On the front of a driverless cart, two level 22 mm bumper tubes lie one above the other, 140 mm apart between centres. Two upright posts join them, each touching the tubes from behind. The clips at the crossings are made for two 22 mm tubes and cover 12 mm to each side of the crossing's centre. Midway between the tubes, a plastic sleeve 84 mm long, with a 21.92 mm bore, is pressed on the post and gripped by the joint of a sliding rod; a 4 mm pin across the cart must lock sleeve and post together. A touch puts up to 210 N on either tube. The yearly need is 200 posts.

Clips and sleeve both call for a 22 mm outside, so the post is S235 tube, 22 × 1.5 mm, sawn and powder coated.

Its length is 178 mm. That puts each end 19 mm beyond a bumper tube's centre, so a clip's 12 mm half-width sits wholly on the post with 7 mm to spare.

One 4.2 mm hole goes through both walls at mid-length, 89 mm from either end. The 4 mm pin in it stops the sleeve from creeping if the press fit loosens. With the hole in the middle, the post can go in either way up.

The load is light. Even if one post takes all 210 N at one tube, 70 mm from the middle, that gives 15 N m. The plain section has 464 mm³, which makes 32 MPa, and the hole leaves ample reserve.

CAD program (OpenSCAD, mm):

```openscad
// Bumper post.

$fn = 96;

BUMPER_D = 22;
BUMPER_WALL = 1.5;
BUMPER_PITCH = 140;
SLEEVE_PIN = 4.2;
BUMPER_POST_L = BUMPER_PITCH + 2 * BUMPER_D - 6;
eps = 0.01;

module tube(d, wall, length) {
    linear_extrude(length)
        difference() {
            circle(d = d);
            circle(d = d - 2 * wall);
        }
}

// Post with pin holes along x, through both walls at each height.
module pinned_tube(d, wall, length, heights, pin_d = SLEEVE_PIN) {
    difference() {
        tube(d, wall, length);
        for (z = heights)
            translate([0, 0, z])
                rotate([0, 90, 0])
                    cylinder(d = pin_d, h = d + 2 * eps, center = true);
    }
}

pinned_tube(BUMPER_D, BUMPER_WALL, BUMPER_POST_L, [BUMPER_POST_L / 2]);
```
